The circuit that fires a small solar motor, at 0.22 A in bursts, needs a board that hangs by one M2 screw under an 8 mm wide bar, with a spacer 6 mm across and 0.8 mm thick between them and the 4 mm screw head below. From the screw's centre, a capacitor's two 0.6 mm leads come straight up 20.95 mm behind and 2.5 mm to each side; the bar ends 16.5 mm behind, an upright stands 27 mm behind, and the bar's front is 4.5 mm ahead. It also takes two transistors with three 0.4 mm square leads at 1.27 mm pitch, a diode with 0.7 mm wire and a resistor with 0.55 mm wire, both standing on end at 2.54 mm pitch, and four stranded leads, two from the cells and two to the motor. Dry rooms, 500 boards a year.

The capacitor's leads fix the length. The board runs from 2.5 mm ahead of the screw to 22.5 mm behind it, so those leads enter unbent, 1.55 mm from the rear edge. It is 11 mm wide, of 1.6 mm FR4, etched and drilled, with 2 mm radii at the front corners.

There are 16 holes for wires besides the 2.2 mm screw hole. The transistors get 0.75 mm holes, which leave 0.52 mm between them at their pitch and still pass a square lead of 0.57 mm across corners. Resistor and capacitor get 0.8 mm, diode and stranded leads 1.0 mm.

The cells' two leads go in 20 mm behind the screw, past the end of the bar, so that they can enter from above. The motor's two holes lie near one long edge, 4.25 mm from the centreline. All wire holes keep clear of the 6 mm spacer.

CAD program (CadQuery, mm):

```python
"""Board, drawn upside down: the origin is the screw's centre on the solder side, which faces the spacer; y runs to the rear, and z down to the parts' side."""

from math import cos, radians, sin
import cadquery as cq

SHEET = 0.8  # white rigid PVC, of the bar, the upright and the motor's cradle
MOTOR_FLATS = 10
GLUE_LINE = 0.05  # on each of the motor's flats, and between the ends of its cradle, which lap at the back
CLEAR_D = 2.2
CAP_D = 12.5  # the stock radial can 12.5 x 35
CAP_PITCH = 5
BOARD_W = 11
BOARD_L = 25
BOARD_T = 1.6
BOARD_CORNER = 2  # at the front
BOARD_FRONT = -2.5
BOARD_SCREW_Y = -20.5
TO92_PITCH = 1.27
AXIAL_PITCH = 2.54
NPN_AT = (-1.7, 3.6, 0)  # x, y, angle
PNP_AT = (2.7, 10.8, 180)
DIODE_AT = (3.2, 4.9, -90)
RESISTOR_AT = (-0.8, 8, 90)
WIRE_HOLE_X = 4.25
MOTOR_HOLE_Y = (15.2, 0)  # plus, collector
CELL_HOLE_Y = 20  # behind the bar's end
TO92_HOLE = 0.75
LEAD_HOLE = 0.8
WIRE_HOLE = 1
CRADLE_HALF = MOTOR_FLATS / 2 + GLUE_LINE + SHEET
CRADLE_BACK = CRADLE_HALF + GLUE_LINE + SHEET
MAST_Y = CRADLE_BACK  # the upright's front face, from the motor's shaft
CAP_Y = MAST_Y - CAP_D / 2
MOTOR_HOLES = [(WIRE_HOLE_X, y) for y in MOTOR_HOLE_Y]
CELL_HOLES = [(side * WIRE_HOLE_X, CELL_HOLE_Y) for side in (1, -1)]  # plus, minus


def on_board(at, along=0):
    """The point of the board that lies so far along a part's row of leads."""
    x, y, angle = at
    return (x + along * cos(radians(angle)), y + along * sin(radians(angle)))


BOARD_HOLES = {
    "Q1": (TO92_HOLE, [on_board(NPN_AT, k * TO92_PITCH) for k in (-1, 0, 1)]),
    "Q2": (TO92_HOLE, [on_board(PNP_AT, k * TO92_PITCH) for k in (-1, 0, 1)]),
    "D1": (WIRE_HOLE, [on_board(DIODE_AT), on_board(DIODE_AT, AXIAL_PITCH)]),
    "R1": (LEAD_HOLE, [on_board(RESISTOR_AT), on_board(RESISTOR_AT, AXIAL_PITCH)]),
    "C1": (LEAD_HOLE, [(side * CAP_PITCH / 2, CAP_Y - BOARD_SCREW_Y) for side in (1, -1)]),
    "M1": (WIRE_HOLE, MOTOR_HOLES),
    "J1": (WIRE_HOLE, CELL_HOLES),
}

board = (
    cq.Workplane("XY")
    .box(BOARD_W, BOARD_L, BOARD_T, centered=(True, False, False))
    .translate((0, BOARD_FRONT, 0))
    .edges("|Z and <Y")
    .fillet(BOARD_CORNER)
    .cut(cq.Workplane("XY").circle(CLEAR_D / 2).extrude(BOARD_T))
)
for d, holes in BOARD_HOLES.values():
    board = board.cut(cq.Workplane("XY").pushPoints(holes).circle(d / 2).extrude(BOARD_T))

result = board
```
